Background: a trailer brake valve has a spool that a spring returns and a 5 mm pin balances. Both push against the closure at the front of the bore, which is this part.
- Measure from the seating face on the valve body, inward. This face is a spot face, 28 mm across and sunk 0.5 mm into the body.
- The hole is M20x1.5, tapped 13 mm deep, with an O-ring housing at its mouth, 21.25 mm across and 2.8 mm deep, for a ring of 17.3 x 2.2 mm.
- At rest the spool's 16 mm face is 16.5 mm in; it comes 5 mm nearer in use and must not touch this part.
- The return spring, 12 mm outside, must be 16 mm long at rest.
- The pin bears on this part with up to 430 N, if the trailer line ever sees the full 220 bar. The spring adds 47 N.
- The chamber is vented to drain.
- It must come off with a common spanner. Outdoor use on a tractor.
- Yearly need: 3,000.

About 480 N in all is little for an M20 thread, so the cap is free-cutting steel, turned from bar and phosphated for outdoor use.

The spring fixes the inner floor: 16.5 mm less 16 mm puts it 0.5 mm inside the seating face. That leaves 4.5 mm of steel behind the pin. Shear round the pin is 430 N / (π x 5 x 4.5 mm) = 6 MPa.

The stud is 11 mm long. The spool comes to 11.5 mm, so 0.5 mm stays free. A 13 mm bore through the stud takes the 12 mm spring and keeps it central. A 3 mm neck, 17.7 mm across, holds the O-ring and ends the thread; its wall is 2.35 mm.

The head is a flat disc, 27 mm across and 4 mm high, with a 24 mm hexagon milled on it. The lowest 0.5 mm stays round, as a full seating ring.

The part in CadQuery (millimetres):

```python
"""Low cap. z = 0 is the seating face, and z points out of the valve body."""

import math

import cadquery as cq

SPOT = 0.5
STUD = 11
NECK = 3
NECK_UNDER = 2.3
LOW_D, LOW_HEAD, LOW_AF = 27, 4, 24
LOW_THREAD, LOW_BORE, LOW_FLOOR = 20, 13, 0.5


def section(*points):
    """Half the section of a round piece, from (diameter, z) points."""
    return cq.Workplane("XZ").polyline([(d / 2, z) for d, z in points]).close()


def stud(d, length=STUD):
    """A threaded stud under z = 0, from its tip to its O-ring neck."""
    return [(d - 2, -length), (d, 1 - length), (d, -NECK), (d - NECK_UNDER, -NECK), (d - NECK_UNDER, 0)]


def round_hexagon(af, z):
    return cq.Workplane("XY", origin=(0, 0, z)).circle(af).polygon(6, af / math.cos(math.pi / 6))


result = (
    section((0, -LOW_FLOOR), (LOW_BORE, -LOW_FLOOR), (LOW_BORE, -STUD), *stud(LOW_THREAD), (LOW_D, 0),
            (LOW_D, LOW_HEAD - 0.6), (LOW_AF - 0.5, LOW_HEAD), (0, LOW_HEAD))
    .revolve(360, (0, 0), (0, 1))
    .cut(round_hexagon(LOW_AF, SPOT).extrude(LOW_HEAD))
)
```
